Design the turning outer shell of a small direct-drive motor for a camera gimbal. It holds the magnets, and limits the travel in two of the joints. Heights in mm from the output face.

- It goes on a shaft flange, 32.89 across and 2.5 thick, whose outer face lies at 0.
- Magnet ring: 32 outside, 28.5 bore, from 4.25 to 9.75.
- The wound core inside is 28 across and does not turn.
- The fixed base has its face at 11.2. In one joint it has an arc slot from radius 14.95 to 16.55, 1.1 deep, with ends 77° to each side of the middle, to stop it at 70° each way. In the others it has a full round groove from radius 10.5 to 16.5, also 1.1 deep, and in one of these a loose lug at radius 14.8 to 16.2 is pushed round.
- A hand may twist the joint against its stop with 2 N m.
- The shell is the visible outside, 34.5 in diameter to match the can.
- 2,400 a year.

A thin round sleeve with one projection suits the lathe: I turn it from 6061 and mill the end that carries the stop.

The flange end is bored to 32.8 mm, 0.09 mm tight, so no screws are needed. If the flange is rigid, the hoop stress is 69,000 x 0.09 / 32.8 = 190 MPa, below the alloy's 276. Over 2 mm of contact, with a friction of 0.15, that holds about 5 N m. A step at 2.5 mm stops the flange.

The magnets go in from the same end, into a 32.04 mm seat with a glue gap, up to a lip at 9.75 mm. The lip's bore is 28.5 mm, like theirs. The rim ends at 11 mm, 0.2 mm from the base.

The tooth on the rim is 1.1 mm wide and 14° long, which gives 70° each way. It reaches 12.1 mm, 0.2 mm short of the slot's floor. The 2 N m puts about 127 N on it.

CAD program (build123d, mm):

```python
"""Rotor bell. Pressed onto the shaft's flange in a fixture that clocks its tooth to the flange's screw holes. It carries only the rotor and the stop's load."""

from math import cos, hypot, radians, sin
from build123d import *

GLUE_GAP = 0.04
EDGE, LEAD_IN = 0.2, 0.3
TIP_PLAY = 0.2
CAN_R, BELL_L = 17.25, 11
BASE_FACE = 11.2
STACK_Z = 4.5
STACK_L = 5
ROTOR_R, ROTOR_BORE_R, ROTOR_L = 16, 14.25, 5.5
ROTOR_Z = STACK_Z + (STACK_L - ROTOR_L) / 2
SHAFT_FLANGE_R = 16.4
SHAFT_FLANGE_T = 2.5
STOP_R, STOP_ANGLE, STOP_DEPTH = 15.75, 270, 1.1
TOOTH_W, TOOTH_HALF, TOOTH_TOP = 1.1, 5, BASE_FACE + STOP_DEPTH - TIP_PLAY  # the bell's stop tooth; degrees to the centres of its round ends


def polar(r, angle):
    return r * cos(radians(angle)), r * sin(radians(angle))


ROTOR_SEAT_R = ROTOR_R + GLUE_GAP / 2
BELL = [(SHAFT_FLANGE_R, 0, LEAD_IN), (CAN_R, 0, LEAD_IN), (CAN_R, BELL_L, EDGE), (ROTOR_BORE_R, BELL_L, EDGE), (ROTOR_BORE_R, ROTOR_Z + ROTOR_L),
        (ROTOR_SEAT_R, ROTOR_Z + ROTOR_L), (ROTOR_SEAT_R, SHAFT_FLANGE_T), (SHAFT_FLANGE_R, SHAFT_FLANGE_T)]


def corners(profile):
    """The profile with its chamfers cut: (r, z, radius of the arc that ends here, or 0)."""
    out = []
    for k, (r, z, *more) in enumerate(profile):
        cut, arc = (*more, 0, 0)[:2]
        for other in (profile[k - 1], profile[(k + 1) % len(profile)]) if cut else ():
            run = hypot(other[0] - r, other[1] - z)
            out.append((r + (other[0] - r) * cut / run, z + (other[1] - z) * cut / run, 0))
        if not cut:
            out.append((r, z, arc))
    return out


def half_section(profile, plane=Plane.XZ):
    points = corners(profile)
    with BuildSketch(plane) as section:
        with BuildLine():
            for a, b in zip(points, points[1:] + points[:1]):
                RadiusArc(a[:2], b[:2], -b[2]) if b[2] else Line(a[:2], b[:2])
        make_face()
    return section.sketch


def arc_slot(radius, width, start, end):
    with BuildSketch() as slot:
        SlotArc(Edge.make_three_point_arc(*[polar(radius, a) for a in (start, (start + end) / 2, end)]), width)
    return slot.sketch


with BuildPart() as bell:
    revolve(half_section(BELL), Axis.Z)
    with BuildSketch(Plane.XY.offset(BELL_L)):
        add(arc_slot(STOP_R, TOOTH_W, STOP_ANGLE - TOOTH_HALF, STOP_ANGLE + TOOTH_HALF))
    extrude(amount=TOOTH_TOP - BELL_L)

result = bell.part
```
